Four of these are needed a year, as the front end plate of a climbing robot's module, where three vacuum tubes end. From the body axis (y up) and the rear face, the tube axes lie 32 mm out at 90, 210 and 330°. Each tube's plug has two 7 mm bosses, 4 mm high, 10 mm either side tangentially, with pilot holes for 2.9 mm screws. On its axis, on a 9 mm pad 1 mm high, stands a 7 mm wide air elbow that reaches 8 mm forward of the rear face, its barb and 3 mm hose pointing to the body axis. Up to four more 3 mm hoses and three 1.8 mm leads slide through the plate along that axis. Another plate may follow 5 mm ahead, on six 9 mm posts with M3 screws, 39 mm out, 20° either side of 30, 150 and 270°. Foot stems can enter from below at x = ±44, shoulders at y = −31, with 10 mm spigots 14 mm long, flats 6 mm apart. Each spigot takes a 2.9 mm screw from the front, 11 mm above its shoulder; another can hold the feet's air tee on the front face, at x = 0, y = −39. A bending stop 62 mm up reaches 17 mm rearward. Each tube pulls up to 44 N.

With only 5 mm to the next plate, the elbows can't stand proud. I make the plate 10 mm thick, so the 8 mm elbows sink into it, and cut three 10 mm slots right through from the tube axes to a 22 mm centre opening, where the hoses gather.

The plug bosses drop into seats 4 mm deep and 7.4 mm wide, which fix the tube's angle. Their screws come from the front with heads sunk 2.4 mm, leaving 3.6 mm of ABS under each head to take the pull. The coupling screws need a thread that survives being undone, so each post recess has a 4 mm hole, 6 mm deep, for a heat-set M3 insert.

The plate is a filament print in ABS. It's hollowed from the rear, with a 1 mm deck in front and 1.3 mm ribs, and prints on its front face with the horn upward.

The model, in CadQuery:

```python
"""Port plate. A module's front plate; the tubes' elbows and hoses lie sunk in its three slots."""

import math
import cadquery as cq

PITCH_R = 32  # tube axes about the body axis
STATIONS = (90, 210, 330)  # upper, right and left tube
PRINT_PLAY = 0.2  # a side, where a piece sits in a printed recess
LEAD_IN = 0.4
PLATE_T = 10
PLATE_EDGE, PLATE_LAYER = 0.6, 0.25
DECK_T, RIM_W, RIB_W, LAND_W = 1, 1.3, 1.3, 2  # each plate is a shell, open toward its tubes
FLANK_W = 2 * RIM_W  # the rim from each foot block up to the upper tube
LOBE_R = 22
SIDE_CENTRE = 40  # centre of a bulged side, beyond the body axis
LINE_HOLE_D = 22
LINE_SLOT_W = 10
HORN_Y, HORN_W, HORN_T, HORN_HEEL = 62, 20, 15, 7
SHORT_HORN = 17
HORN_TIP_W, HORN_TIP_T = 16, 13
HORN_ROOF, HORN_FLOOR = 4, 1.25
NECK_Y, NECK_W = 44, 34
EYE_Y, EYE_D = 52, 3  # their difference is the height at which the pockets end
POST_R = 39
POST_SPREAD = 20
POST_D = 9
RECESS = 1  # depth that locates the posts
BOSS_D = 10
M3_HEAD_CLEAR = 6.2
INSERT_D = 4
INSERT_HOLE_L = 6
TAPPING_PILOT = 2.3
TAPPING_CLEAR = 3.2
TAPPING_SINK = 2.4
PORT_BOSS_Y = 10
PORT_BOSS_D = 7
PORT_BOSS_H = 4
CUP_X = 44
STEM_D, STEM_L = 15, 13
FOOT_Y = -31  # where a stem's shoulder meets its plate
SPIGOT_D, SPIGOT_W, SPIGOT_L, SPIGOT_SCREW_Z = 10, 6, 14, 11
TEE_Y = -33
TEE_EYE = 6


def polar(r, angle):
    return r * math.cos(math.radians(angle)), r * math.sin(math.radians(angle))


POSTS = [polar(POST_R, a + 60 + s * POST_SPREAD) for a in STATIONS for s in (-1, 1)]
PORT_BOSSES = [cq.Vector(polar(PITCH_R, a)) + cq.Vector(polar(PORT_BOSS_Y, a + s * 90)) for a in STATIONS for s in (-1, 1)]


def seat(d, depth):
    """The room of a blind seat above z = 0, with its lead-in."""
    outline = [(0, 0), (0, depth), (d / 2, depth), (d / 2, LEAD_IN), (d / 2 + LEAD_IN, 0)]
    return cq.Workplane("XZ").polyline(outline).close().revolve(360, (0, 0, 0), (0, 1, 0))


def flatted(d, width, length, play=0):
    """A round bar along y with two flats, `width` apart along z."""
    flats = cq.Workplane("XZ").rect(2 * d, width + 2 * play).extrude(-length)
    return cq.Workplane("XZ").circle(d / 2 + play).extrude(-length).intersect(flats)


def lobed_outline(inset=0):
    """Three lobes round the tubes, joined by bulged sides."""
    side_r = LOBE_R - inset + math.dist(polar(PITCH_R, 120), (SIDE_CENTRE, 0))

    def tangent_point(side, lobe):
        centre = cq.Vector(polar(SIDE_CENTRE, side))
        point = centre + (cq.Vector(polar(PITCH_R, lobe)) - centre).normalized() * side_r
        return point.x, point.y

    outline = cq.Workplane("XY").moveTo(*tangent_point(STATIONS[0] + 120, STATIONS[0]))
    for a in STATIONS:
        outline = (
            outline
            .threePointArc(polar(PITCH_R + LOBE_R - inset, a), tangent_point(a - 120, a))
            .threePointArc(polar(side_r - SIDE_CENTRE, a + 60), tangent_point(a - 120, a + 120))
        )
    return outline.close()


def line_slots(width):
    """Three slots from the opening for the lines out to the tubes."""
    slot = cq.Workplane("XY").center(PITCH_R / 2 + 1, 0).slot2D(PITCH_R + width, width).extrude(PLATE_T)
    first, second, third = [slot.rotate((0, 0, 0), (0, 0, 1), a) for a in STATIONS]
    return first.union(second).union(third)


def pockets(lands):
    """What is hollowed out of a plate: all but its rim, neck, foot blocks, bosses, ribs and these lands."""
    depth = PLATE_T - DECK_T
    flanks = (
        cq.Workplane("XY")
        .center(0, (PITCH_R + FOOT_Y) / 2)
        .rect(2 * (PITCH_R + LOBE_R), PITCH_R - FOOT_Y)
        .extrude(PLATE_T)
    )
    neck = cq.Workplane("XY").center(0, EYE_Y - EYE_D + HORN_T / 2).rect(2 * NECK_W, HORN_T).extrude(PLATE_T)
    foot_blocks = (
        cq.Workplane("XY")
        .pushPoints([(s * (CUP_X + LAND_W), FOOT_Y) for s in (-1, 1)])
        .rect(STEM_D + 4 * LAND_W, 2 * (SPIGOT_L + LAND_W))
        .extrude(PLATE_T)
        .edges("|Z")
        .fillet(SPIGOT_W)
    )
    ribs = (
        cq.Workplane("XY")
        .polarArray(PITCH_R, STATIONS[0] + 60, 360, len(STATIONS))
        .rect(2 * PITCH_R - RIM_W, RIB_W)
        .extrude(PLATE_T)
    )
    hollow = (
        lobed_outline(RIM_W).extrude(depth)
        .cut(flanks)
        .union(lobed_outline(FLANK_W).extrude(depth))
        .cut(cq.Workplane("XY").circle(LINE_HOLE_D / 2 + RIM_W).extrude(PLATE_T))
        .cut(neck)
        .cut(foot_blocks)
        .cut(cq.Workplane("XY").pushPoints(POSTS).circle(POST_D / 2 + RIB_W).extrude(PLATE_T))
        .cut(cq.Workplane("XY").center(0, TEE_Y - TEE_EYE).circle(BOSS_D / 2).extrude(PLATE_T))
        .cut(ribs)
        .cut(lands)
    )
    return hollow.solids().filter(lambda s: s.Volume() > BOSS_D**2 / 2 * depth)


def plate_blank(horn_length):
    """The plate before its pockets, slots and tube seats: three lobes, the horn that limits bending, two foot seats and the opening for the lines."""
    neck_top, horn_top, ear_x = HORN_Y - HORN_T / 4, HORN_Y + HORN_T / 2, CUP_X + STEM_D / 2
    neck = (
        cq.Workplane("XY")
        .polyline([(-NECK_W / 2, NECK_Y), (NECK_W / 2, NECK_Y), (HORN_W / 2, neck_top), (HORN_W / 2, horn_top), (-HORN_W / 2, horn_top), (-HORN_W / 2, neck_top)])
        .close()
        .extrude(PLATE_T)
        .edges("|Z")
        .filter(lambda e: abs(e.Center().y - horn_top) < 0.01)
        .fillet(HORN_T / 2)
        .edges("|Z")
        .filter(lambda e: abs(e.Center().y - neck_top) < 0.01)
        .fillet(HORN_T / 2)
    )
    ears = (
        cq.Workplane("XY")
        .polyline([(-ear_x, FOOT_Y), (ear_x, FOOT_Y), (ear_x, -PITCH_R / 2), (CUP_X, 0), (-CUP_X, 0), (-ear_x, -PITCH_R / 2)])
        .close()
        .extrude(PLATE_T)
        .edges("|Z")
        .filter(lambda e: abs(e.Center().y + PITCH_R / 2) < 0.01)
        .fillet(LOBE_R)
    )
    stems = (
        cq.Workplane("XY")
        .pushPoints([(s * CUP_X, FOOT_Y - STEM_L / 2) for s in (-1, 1)])
        .rect(STEM_D + 1, STEM_L)
        .extrude(PLATE_T)
    )
    plate = (
        lobed_outline().extrude(PLATE_T)
        .union(neck)
        .union(ears)
        .cut(stems)
        .cut(cq.Workplane("XY").circle(LINE_HOLE_D / 2).extrude(PLATE_T))
        .faces("|Z")
        .edges()
        .chamfer(PLATE_EDGE)
    )

    # The horn tapers to a domed tip.
    horn_root = cq.Plane((0, HORN_Y, 0), (1, 0, 0), (0, 0, -1))
    shoulder = horn_length - HORN_TIP_T / 2
    root = cq.Workplane(horn_root).slot2D(HORN_W, HORN_T).extrude(-PLATE_EDGE)
    tip = (
        cq.Workplane(horn_root)
        .workplane(offset=shoulder)
        .slot2D(HORN_TIP_W, HORN_TIP_T)
        .extrude(HORN_TIP_T / 2)
        .faces("<Z")
        .edges()
        .fillet(HORN_TIP_T / 2 - 1)
    )
    horn = (
        cq.Workplane(horn_root)
        .slot2D(HORN_W, HORN_T)
        .workplane(offset=shoulder)
        .slot2D(HORN_TIP_W, HORN_TIP_T)
        .loft(ruled=True)
        .union(root)
        .union(tip)
    )
    plate = plate.union(horn)

    # It is hollow under a pitched roof, with a full wall at its heel
    ridge = horn_length - RIM_W
    sections = [
        cq.Workplane(horn_root).workplane(offset=z).slot2D(width - 2 * RIM_W, thickness - 2 * RIM_W).val()
        for z, width, thickness in (
            (HORN_FLOOR - PLATE_T, HORN_W, HORN_T),
            (0, HORN_W, HORN_T),
            (ridge - HORN_ROOF, HORN_TIP_W, HORN_TIP_T),
            (ridge, HORN_TIP_W - 2 * HORN_ROOF, HORN_TIP_T - 2 * HORN_ROOF),
        )
    ]
    heel = cq.Plane((0, HORN_Y + (HORN_T - HORN_HEEL) / 2, PLATE_T), (1, 0, 0), (0, 2, 1))
    heel_wall = cq.Workplane(heel).workplane(offset=-RIM_W).rect(4 * HORN_W, 4 * HORN_W).extrude(2 * HORN_W)
    plate = plate.cut(cq.Workplane(obj=cq.Solid.makeLoft(sections, True)).cut(heel_wall))

    # Its heel is rounded off toward the outer face.
    heel_round = (
        cq.Workplane(cq.Plane((0, horn_top, PLATE_T), (0, -1, 0), (1, 0, 0)))
        .moveTo(HORN_HEEL / 2, 0)
        .radiusArc((-0.2, HORN_HEEL), 2 * HORN_HEEL)
        .lineTo(-0.2, 0)
        .close()
        .extrude(HORN_W, both=True)
    )
    plate = plate.cut(heel_round)

    spigot = flatted(SPIGOT_D, SPIGOT_W, SPIGOT_L + 0.5, PRINT_PLAY)
    for s in (-1, 1):
        plate = plate.cut(spigot.translate((s * CUP_X, FOOT_Y, PLATE_T / 2)))
    shoulders = [face for face in plate.faces("|Y").vals() if abs(face.Center().y - FOOT_Y) < 0.01]
    plate = plate.newObject([edge for face in shoulders for wire in face.innerWires() for edge in wire.Edges()]).chamfer(LEAD_IN)

    screws = [(s * CUP_X, FOOT_Y + SPIGOT_SCREW_Z) for s in (-1, 1)]
    plate = plate.cut(cq.Workplane("XY").pushPoints(screws).circle(TAPPING_CLEAR / 2).extrude(PLATE_T))
    # Two crossed steps let the printer bridge the seat's roof round the screw hole
    roof = (0, 0, PLATE_T / 2 - (SPIGOT_W / 2 + PRINT_PLAY))
    for length, width, height in (
        (math.sqrt(SPIGOT_D**2 - SPIGOT_W**2), TAPPING_CLEAR + 1, 2 * PLATE_LAYER),
        (TAPPING_CLEAR + PRINT_PLAY, TAPPING_CLEAR + PRINT_PLAY, 4 * PLATE_LAYER),
    ):
        plate = plate.cut(cq.Workplane("XY", origin=roof).pushPoints(screws).box(length, width, height))
    return plate.cut(cq.Workplane("XY").center(0, TEE_Y - TEE_EYE).circle(TAPPING_PILOT / 2).extrude(PLATE_T))


front = cq.Workplane("XY", origin=(0, 0, PLATE_T))
lands = line_slots(LINE_SLOT_W + 2 * RIB_W).union(
    cq.Workplane("XY").pushPoints(PORT_BOSSES).circle(PORT_BOSS_D / 2 + LAND_W).extrude(PLATE_T)
)
plate = plate_blank(SHORT_HORN).cut(pockets(lands)).cut(line_slots(LINE_SLOT_W))
for boss in PORT_BOSSES:
    plate = plate.cut(seat(PORT_BOSS_D + 2 * PRINT_PLAY, PORT_BOSS_H).translate(boss))
plate = (
    plate
    .copyWorkplane(front)
    .pushPoints(PORT_BOSSES)
    .cboreHole(TAPPING_CLEAR, M3_HEAD_CLEAR, TAPPING_SINK, PLATE_T)
    .copyWorkplane(front)
    .pushPoints(POSTS)
    .cboreHole(INSERT_D, POST_D + 2 * PRINT_PLAY, RECESS, RECESS + INSERT_HOLE_L)
)

result = plate
```
